- Upper half of the shell of an 80 litre petrol tank in a helicopter.
- Datum: the tank's centre in plan, x across, y toward the nose; heights from its base.
- The tank is 582 long, 290 wide and 502.5 high. The lower half is a trough that ends at 251; flat side plates close both flanks.
- Baffles inside tie opposite walls, so that no flat is wider than 145.
- A filler neck, 50 outside and 42 bore, stands at (88, -1).
- A fuel pickup with a 28 mm body enters at (-80, -181). Its 76 mm flange has four M5 screws on a 44 mm square and can't be reached from inside.
- Two 20 mm hold-down straps cross the top at x = ±128.
- 3.5 g with a full tank. Everything is welded fuel-tight. 40 a year.

I fold the half as one inverted trough from 1.5 mm 5052, which bends without cracking and welds well. Two bends of 10.5 mm inside radius give the straps a soft corner to lie on. The seam to the lower half comes at mid-height, in a straight line away from the bends.

At 3.5 g, the fuel above the seam presses there with about 6.4 kPa. On flats 145 mm wide that bends the sheet to 0.0064 × 145² / (2 × 1.5²) = 30 MPa. Without the baffles the span would double and the stress would be four times that, too much beside a weld.

All holes are cut in the flat. The filler's is 42 mm, the bore of the neck that is welded over it. The pickup's is 36 mm, which passes the 28 mm body. Round it lie four 6.4 mm holes for clinch nuts, pressed in from inside before the tank is closed, since nobody can hold a nut there later. These nuts are open to the fuel, and a gasket under the flange doesn't close their threads, so the screws are set in fuel-proof thread locker, which seals them.

The part in build123d (millimetres):

```python
"""Tank top."""

from build123d import *

CLINCH_NUTS = {4: (5.4, 7.9), 5: (6.4, 8.7)}  # hole and body
CLINCH_HOLE = CLINCH_NUTS[5][0]
HANG = (Align.CENTER, Align.CENTER, Align.MAX)
TUBE = 25
LOW_Z = 652
LOW_TOP = LOW_Z + TUBE / 2
TANK_X = (-612, -30)
TANK_W = 290
TANK_Z = (LOW_TOP + 3, 1170)
TANK_T = 1.5
TANK_R = 12
FILLER_AT = (-320, 88)
FILLER_D = 50
PICKUP_AT = (-140, -80)
PICKUP_HOLE = 36
PICKUP_SCREWS = [(x, y) for x in (-22, 22) for y in (-22, 22)]


def drill(d, depth):
    """A hole down from each current location."""
    Cylinder(d / 2, depth, align=HANG, mode=Mode.SUBTRACT)


def above(points, z):
    return Locations(*[(x, y, z) for x, y in points])


def rounded(corners, plane=Plane.XY):
    """A polygon of x, y and, where it is rounded, the corner's radius."""
    turn = sum(a[0] * b[1] - a[1] * b[0] for a, b in zip(corners, [*corners[1:], corners[0]]))
    with BuildSketch(plane) as figure:
        Polygon(*[c[:2] for c in corners[::1 if turn > 0 else -1]], align=None)
        for x, y, r in (c for c in corners if len(c) > 2 and c[2]):
            fillet(figure.vertices().sort_by_distance((x, y, 0))[0], r)
    return figure.sketch


def strip(points, t, r, plane=Plane.YZ):
    """The section of bent sheet: points run along one face, the metal lies to their left, r is the inside radius."""
    p = [Vector(*q) for q in points]
    ways = [(b - a).normalized() for a, b in zip(p, p[1:])]
    near, far = [], []
    for k, q in enumerate(p):
        u, v = ways[max(k - 1, 0)], ways[min(k, len(ways) - 1)]
        across, bend = Vector(0, 0, 1).cross(u + v) * (t / (1 + u.dot(v))), u.cross(v).Z
        near.append((q.X, q.Y, bend and r + t * (bend > 0)))
        far.append((q.X + across.X, q.Y + across.Y, bend and r + t * (bend < 0)))
    return rounded(near + far[::-1], plane)


def bent(section, length, holes=()):
    """Bent sheet along x, centred. section: points, thickness and inside radius; holes: diameter, places, the height that they are cut from."""
    with BuildPart() as piece:
        extrude(strip(*section), length / 2, both=True)
        for d, places, z in holes:
            with above(places, z):
                drill(d, section[1])
    return piece.part


def both_ways(half):
    return [(-y, z) for y, z in half[::-1]] + half


TANK_L, TANK_H, TANK_MID = TANK_X[1] - TANK_X[0], TANK_Z[1] - TANK_Z[0], sum(TANK_X) / 2


def on_tank(x, y):
    return y, TANK_MID - x


half = [(TANK_L / 2 - TANK_T, TANK_H - TANK_T), (TANK_L / 2 - TANK_T, TANK_H / 2)]
screws = [on_tank(PICKUP_AT[0] + x, PICKUP_AT[1] + y) for x, y in PICKUP_SCREWS]

result = bent((both_ways(half), TANK_T, TANK_R - TANK_T), TANK_W, [(FILLER_D - 8, [on_tank(*FILLER_AT)], TANK_H), (PICKUP_HOLE, [on_tank(*PICKUP_AT)], TANK_H), (CLINCH_HOLE, screws, TANK_H)])
```
